The belt deck of a parcel robot needs a floor that keeps litter out and carries light electronics. Measure from the deck's middle, x along the belt. A 450 × 430 mm steel plate below takes the loads; it has two windows, 180 × 236 mm centred on (0, 62) and 160 × 74 mm centred on (0, −123). Two side plates stand on the floor, outer faces at y ±216, and M10 bolts at (±205, ±199) clamp the stack. End guards screw on with M3 at x ±235, y 0 and ±145, and adjust 6 mm each way. From below, groups of M6 screw heads, 44 × 34 mm overall, rise at (±124.5, −184), and M5 tips at x ±133.2, y 80, 133 and 186. A roof with the electronics stands on M3 posts at (±77, 0) and (±77, 124), and must be reachable from below. Two 5 mm cables enter at (−20, −130). We build 500 a year, for indoor use.

With the steel plate taking the load, this can be a flat 2 mm sheet of 5052 aluminium, laser-cut, with the holes for pressed-in nuts and posts drilled. It measures 492 × 432 mm: flush with the side plates, and long enough to carry the end guards' screws.

Those screws run in slots that allow 6 mm each way. Windows of 50 × 40 mm clear the M6 heads, and 6.6 mm holes clear the M5 tips, so the sheet lies flat on the plate. Under the electronics I open a hatch of 136 × 196 mm, with six pressed-in M3 nuts round it for a cover. The posts are pressed in too, so nobody has to hold a nut inside. The cables pass a 35 mm hole for a rubber grommet, and a 3.5 mm hole takes their clip. Edges are broken after cutting.

The part in build123d (millimetres):

```python
"""Deck tray."""

from functools import cache
from build123d import *

def corners(x, y):
    return [(x, y), (-x, y), (-x, -y), (x, -y)]


SIDES = (1, -1)
LOW = (Align.CENTER, Align.CENTER, Align.MIN)
UP = (0, 0, 1)
RIGHT = (1, 0, 0)
AHEAD = (0, 1, 0)
CLEAR = {3: 3.4, 4: 4.5, 5: 5.5, 6: 6.6, 8: 9, 10: 11}
CLINCH_HOLE = {3: 4.2, 4: 5.4, 5: 6.4}  # self-clinching nuts
SHEET_T = 2
STANDOFF_D = 4.2
BUSH_FLANGE_T = 1
LINK_T = 20
VENT_D = 3.5
OUTER_X = 115
FRAME_PLAY = 0.3
INNER_X = OUTER_X - 2 * BUSH_FLANGE_T - FRAME_PLAY - LINK_T
REAR_Y = -184
TRACK_GAP = 2
TRACK_SCREW_X, TRACK_SCREW_Y = 18.5, (80, 133, 186)
DECK_BOLTS = corners(205, 199)
HATCH_Y = 62
HATCH = (136, 196)
HATCH_SCREWS, ROOF_SCREWS = [(side * 77, y) for side in SIDES for y in (-105, 0, 105)], corners(77, 62)
DECK_INSIDE = 216
TAKE_UP_TRAVEL = 6
TRAY_HALF = 246
END_SCREWS = [(235, y) for y in (-145, 0, 145)]
GROMMET_HOLE = 35
GROMMET_AT, DECK_CLIP_AT = (-20, -130), (-20, -96)


def aim(point, way, x_way=None):
    """A place at the point whose z axis lies along the way."""
    return Location(Plane(origin=point, z_dir=way, x_dir=x_way or (AHEAD if abs(way[0]) > 0.9 else Vector(RIGHT) - Vector(way).normalized() * Vector(way).normalized().X)))


def lifted(spots, z):
    return [(x, y, z) for x, y in spots]


def shifted(spots, x, y):
    return [(u + x, v + y) for u, v in spots]


def drill(points, along, d, depth):
    with Locations(*[aim(point, along) for point in points]):
        Cylinder(d / 2, depth, align=LOW, mode=Mode.SUBTRACT)


def block_x(link_x, flange):
    """The middle, along x, of a group of M6 screw heads."""
    return link_x + LINK_T / 2 + flange * BUSH_FLANGE_T / 2


TOP_BLOCKS = [side * block_x(OUTER_X, -1) for side in SIDES]
TOP_TRACK_X = INNER_X + LINK_T + TRACK_GAP


def track_feet(x):
    return [(side * (x + TRACK_SCREW_X), y) for side in SIDES for y in TRACK_SCREW_Y]


ROOF_POSTS = shifted(ROOF_SCREWS, 0, HATCH_Y)
TRAY_NUTS = shifted(HATCH_SCREWS, 0, HATCH_Y)


@cache
def make_deck_tray():
    with BuildPart() as tray:
        with BuildSketch():
            RectangleRounded(2 * TRAY_HALF, 2 * DECK_INSIDE, 2)
            with Locations(*[(x, REAR_Y) for x in TOP_BLOCKS]):  # room for the M6 screw heads
                RectangleRounded(50, 40, 6, mode=Mode.SUBTRACT)
            with Locations((0, HATCH_Y)):
                RectangleRounded(*HATCH, 10, mode=Mode.SUBTRACT)
            with Locations(*[(side * x, y) for side in SIDES for x, y in END_SCREWS]):
                SlotCenterToCenter(2 * TAKE_UP_TRAVEL, CLEAR[3], mode=Mode.SUBTRACT)
        extrude(amount=SHEET_T)
        for spots, d in ((DECK_BOLTS, CLEAR[10]), (track_feet(TOP_TRACK_X), CLEAR[6]), (ROOF_POSTS, STANDOFF_D), (TRAY_NUTS, CLINCH_HOLE[3]), ([GROMMET_AT], GROMMET_HOLE), ([DECK_CLIP_AT], VENT_D)):
            drill(lifted(spots, 0), UP, d, SHEET_T)
    return tray.part


result = make_deck_tray()
```
